A dumbbell plate needs a cover over its latch. Datum: the plate's inner face on its axis; Y up, Z into the plate, angles from +X.

1. It lies in a rebate 2 mm deep, 1.3 mm inside the housing's outline: radius 89 mm, sunk to 80 mm from 10 to 54.5 degrees on both sides.
2. The next plate passes 0.5 mm away, so nothing may stand proud.
3. It clears a socket 61 mm wide at Y 89, narrowing by 4 degrees a side and ending at Y -64.
4. It clears a finger at 47 to 59 mm radius that sweeps from 57 to 74 degrees.
5. The housing's rim is open from 11.2 to 53.2 degrees, up to Z 9.05. Close it, except for a lever 15.5 mm wide at Z 7.8 to 10.3 that swings from 24.5 to 38.5 degrees.
6. Posts at Z 10.5 take 2.9 x 9.5 mm tapping screws at (±36.5, 70.5) and (0, -74).

Make 100,000 a year for indoor use.

The cover carries almost no load, but it must fill an awkward opening in the rim. One ABS moulding does both: a 2 mm plate with an upright strip along its edge.

The strip is 2.5 mm thick at its root and stops 0.2 mm short of the housing's edge at Z 9.05. The lever's slot is cut into its free edge, so the slot is formed half by each part and neither mould needs a slide.

The plate sits 0.3 mm inside its rebate and clears the socket by the same amount. A notch beside the socket lets the finger swing.

The screws' heads must not touch the passing plate, so they sink into three cups that reach the posts at Z 10.5. Each cup has a 2 mm floor, which leaves 7.5 mm of screw in the post. A flat at the lowest edge, 0.6 mm deep, keeps the scar of the mould's gate clear of the rebate.

CAD program (CadQuery, mm):

```python
"""Left lid."""

from math import copysign, cos, radians, sin, sqrt, tan
import cadquery as cq

PLATE_T = 22.5
PLATE_R = 89
BAND_R = 80
RIM_CORNER = 2.5
BAND, SHOULDERS, STRIP = (10, 54.5), (4, 60.5), (11.2, 53.2)
WALL, RIM_WALL, LIP, DRAFT, PLAY, LID_PLAY = 2, 2.5, 1.3, 1, 0.2, 0.3
SHEET_T = 5
FLOOR_Z = PLATE_T - WALL
CORE_Z = FLOOR_Z - 2 * SHEET_T
LID_SCREWS = [(-36.5, 70.5), (36.5, 70.5), (0, -74)]
LID_SCREW = (2.9, 9.5)
LID_CUP_D = 6.6
LID_FLAT = 0.6  # at the lid's lowest edge; it keeps the gate's scar off the shell's rebate
LID_GATE = (0, LIP + LID_PLAY + LID_FLAT - PLATE_R, 0)
TONGUE_W = 45
TAPER = 4
TONGUE_FOOT = -60
SOCKET_RAIL = 8
SOCKET_END = 4
OPEN, THROW, SLOT_W, STEM_W = 24.5, 14, 3.2, 15.5
LEVER_T = 2.5
LEVER_PLAY = 0.2
FINGER_ANGLE = 60
FINGER_R = 47
FINGER_W = 12
RAMP = (52, 70)
LEVER_Z = CORE_Z - LEVER_PLAY - LEVER_T
SEAM_Z = LEVER_Z + LEVER_T / 2


def polar(r, angle, aside=0):
    a = radians(angle)
    return r * cos(a) - aside * sin(a), r * sin(a) + aside * cos(a)


def pins(points, d, z0, z1, taper=DRAFT):
    """A round boss or core pin at each point, d across at z0."""
    return (
        cq.Workplane("XY", origin=(0, 0, z0))
        .pushPoints(points)
        .circle(d / 2)
        .extrude(z1 - z0, taper=taper)
    )


def sector(r0, r1, a0, a1):
    sketch = (
        cq.Sketch()
        .circle(r1)
        .circle(r0, mode="s")
        .polygon([(0, 0), polar(2 * r1, a0), polar(2 * r1, a1), (0, 0)], mode="i")
    )
    return cq.Workplane("XY").placeSketch(sketch)


def shoulder(r0, a0, r1, a1, inset):
    """The rounded corners at a shoulder's two ends, each as points on the arc, midway and on the line."""
    start, end = cq.Vector(*polar(r0, a0)), cq.Vector(*polar(r1, a1))
    along = (end - start).normalized()
    inward = cq.Vector(-along.y, along.x)
    corners = []
    for r in (r0, r1):
        bend = RIM_CORNER if r == PLATE_R else -RIM_CORNER  # the band's corners are hollow
        aside = start.dot(inward) + inset + bend
        reach = copysign(sqrt((r - inset - bend) ** 2 - aside**2), start.dot(along))
        centre = inward * aside + along * reach
        on_arc = centre.normalized() * (r - inset)
        on_line = centre - inward * bend
        middle = centre + (on_arc + on_line - centre * 2).normalized() * RIM_CORNER
        corners.append((on_arc, middle, on_line))
    return corners


def plate_outline(inset=0):
    """A disc with a sunken band on each shoulder."""
    plate_r, band_r = PLATE_R - inset, BAND_R - inset
    middle = sum(BAND) / 2
    # A point on the arc that leads to each shoulder, and the shoulder's ends
    sides = [
        (polar(plate_r, -45), (PLATE_R, SHOULDERS[0], BAND_R, BAND[0])),
        (polar(band_r, middle), (BAND_R, BAND[1], PLATE_R, SHOULDERS[1])),
        ((0, plate_r), (PLATE_R, 180 - SHOULDERS[1], BAND_R, 180 - BAND[1])),
        (polar(band_r, 180 - middle), (BAND_R, 180 - BAND[0], PLATE_R, 180 - SHOULDERS[0])),
    ]
    outline = cq.Workplane("XY").moveTo(0, -plate_r)
    for via, ends in sides:
        first, last = shoulder(*ends, inset)
        outline = (
            outline.threePointArc(via, first[0])
            .threePointArc(first[1], first[2])
            .lineTo(last[2].x, last[2].y)
            .threePointArc(last[1], last[0])
        )
    return outline.threePointArc(polar(plate_r, 225), (0, -plate_r)).close()


def wedge(wider, foot, top=PLATE_R + 5):
    """A wedge that narrows down to its foot: TONGUE_W across at PLATE_R, and wider by so much a side. It clears the socket."""
    low, high = (TONGUE_W / 2 + wider - (PLATE_R - y) * tan(radians(TAPER)) for y in (foot, top))
    return cq.Workplane("XY").polyline([(-low, foot), (low, foot), (high, top), (-high, top)]).close()


def finger_way(play):
    """The arc that the latch finger sweeps."""
    return (
        sector(FINGER_R - play, FINGER_R + FINGER_W + 2 * play, RAMP[0], FINGER_ANGLE + THROW + 2)
        .extrude(WALL)
        .edges("|Z")
        .fillet(1)
    )


def stem_slot():
    ends = [(BAND_R - 6, OPEN, -1), (BAND_R + 4, OPEN, -1), (BAND_R + 4, OPEN + THROW, 1), (BAND_R - 6, OPEN + THROW, 1)]
    return (
        cq.Workplane("XY", origin=(0, 0, SEAM_Z - SLOT_W / 2))
        .polyline([polar(r, angle, side * (STEM_W + 1) / 2) for r, angle, side in ends])
        .close()
        .extrude(SLOT_W)
    )


def gate_flat():
    y = LID_GATE[1]
    return (
        cq.Workplane("YZ")
        .polyline([(y, 0), (y + WALL * tan(radians(DRAFT)), WALL), (-PLATE_R, WALL), (-PLATE_R, 0)])
        .close()
        .extrude(PLATE_R, both=True)
    )


def make_left_lid():
    lid = (
        plate_outline(LIP + LID_PLAY)
        .extrude(WALL, taper=DRAFT)
        .cut(gate_flat())
        .cut(wedge(SOCKET_RAIL + LID_PLAY, TONGUE_FOOT - SOCKET_END - LID_PLAY).extrude(WALL))
        .cut(finger_way(1))
    )
    strip = sector(BAND_R - RIM_WALL, BAND_R, STRIP[0] + 0.3, STRIP[1] - 0.3)
    lid = lid.union(strip.extrude(SEAM_Z - PLAY, taper=DRAFT)).cut(stem_slot())
    # Cups that sink the screws' heads
    return (
        lid.union(pins(LID_SCREWS, LID_CUP_D + 1.5 * WALL, WALL, CORE_Z))
        .cut(pins(LID_SCREWS, LID_CUP_D, 0, CORE_Z - WALL))
        .cut(pins(LID_SCREWS, LID_SCREW[0] + 0.6, 0, CORE_Z, 0))
    )


result = make_left_lid()
```
